Design the upright pipe body that shares gas among eight taps in an oven, 150 a year. Heights are from its lower end.

Eight 8 mm feed tubes leave its front face, the first at 70 mm and the rest every 180 mm. Seen from the front, they lie 7.4 mm to the right of its centre line. The back face takes an inlet with a 22 mm spigot at 45 mm and a pressure test point with an 8 mm passage at 240 mm, both 6.6 mm to the left. Plates that close the ends also hold it to the oven, 1,450 mm apart. Each tap has a flat bracket that is fixed to the right-hand side.

Natural gas comes in at 20 mbar, for up to 48 kW in all. Every tap should see the same pressure. The space is 109 mm wide and about 70 mm deep. It is warm, with some grease in the air. The finished body is leak-tested.

Equal pressure at every tap means slow gas, so the bore should be generous. I choose rectangular steel tube, 50.8 x 25.4 mm with a 2 mm wall. Its bore is 46.8 x 21.4 mm, about 1,000 mm². At 34.5 MJ/m³, 48 kW is 1.4 litres a second, which moves at only 1.4 m/s. The pressure lost is negligible beside 20 mbar.

A flat-sided tube also suits what is welded to it. The tubes, inlet and test point meet flat faces square on, and the tap brackets lie against the narrow side. Round pipe would need saddled joints. The wide face leaves metal on each side of the 22.5 mm inlet hole.

The work is simple: saw to 1,450 mm, drill eight 8 mm holes in front and two holes behind, then weld. Mild steel welds tight easily. It never meets food, so paint after welding is enough.

CAD program (CadQuery, mm):

```python
"""Manifold."""

import cadquery as cq

INCH = 25.4
TUBE_R = 3
PITCH = 180
LEVELS = [440 + PITCH * i for i in range(8)]
MANIFOLD = (2 * INCH, INCH)
MANIFOLD_WALL = 2
MANIFOLD_Z = (290, 1740)
TAP_PIPE = 18
TAP_FACE = 534
TAP_X, MANIFOLD_X = TAP_FACE - TAP_PIPE, TAP_FACE - MANIFOLD[0] / 2
FEED_SEAT = 8
STUB_DROP = 80
INLET_X = 502
INLET_Z = 335
INLET_SPIGOT = 22
TEST_Z = 530


def tube(w, h, wall, length):
    bore = (
        cq.Workplane("XY")
        .rect(w - 2 * wall, h - 2 * wall)
        .extrude(length)
        .edges("|Z")
        .fillet(TUBE_R - wall)
    )
    return cq.Workplane("XY").rect(w, h).extrude(length).edges("|Z").fillet(TUBE_R).cut(bore)


shape = tube(*MANIFOLD, MANIFOLD_WALL, MANIFOLD_Z[1] - MANIFOLD_Z[0])
depth = MANIFOLD_WALL + 0.5

# Feed holes in the -Y wall
front = cq.Workplane("XZ", origin=(TAP_X - MANIFOLD_X, -INCH / 2, 0))
shape = (
    shape.copyWorkplane(front)
    .pushPoints([(0, z - STUB_DROP - MANIFOLD_Z[0]) for z in LEVELS])
    .hole(FEED_SEAT, depth)
)

# Test and inlet holes in the +Y wall
back = cq.Workplane("ZX", origin=(INLET_X - MANIFOLD_X, INCH / 2, 0))
for z, d in ((TEST_Z, 8), (INLET_Z, INLET_SPIGOT + 0.5)):
    shape = shape.copyWorkplane(back).pushPoints([(z - MANIFOLD_Z[0], 0)]).hole(d, depth)

result = shape
```
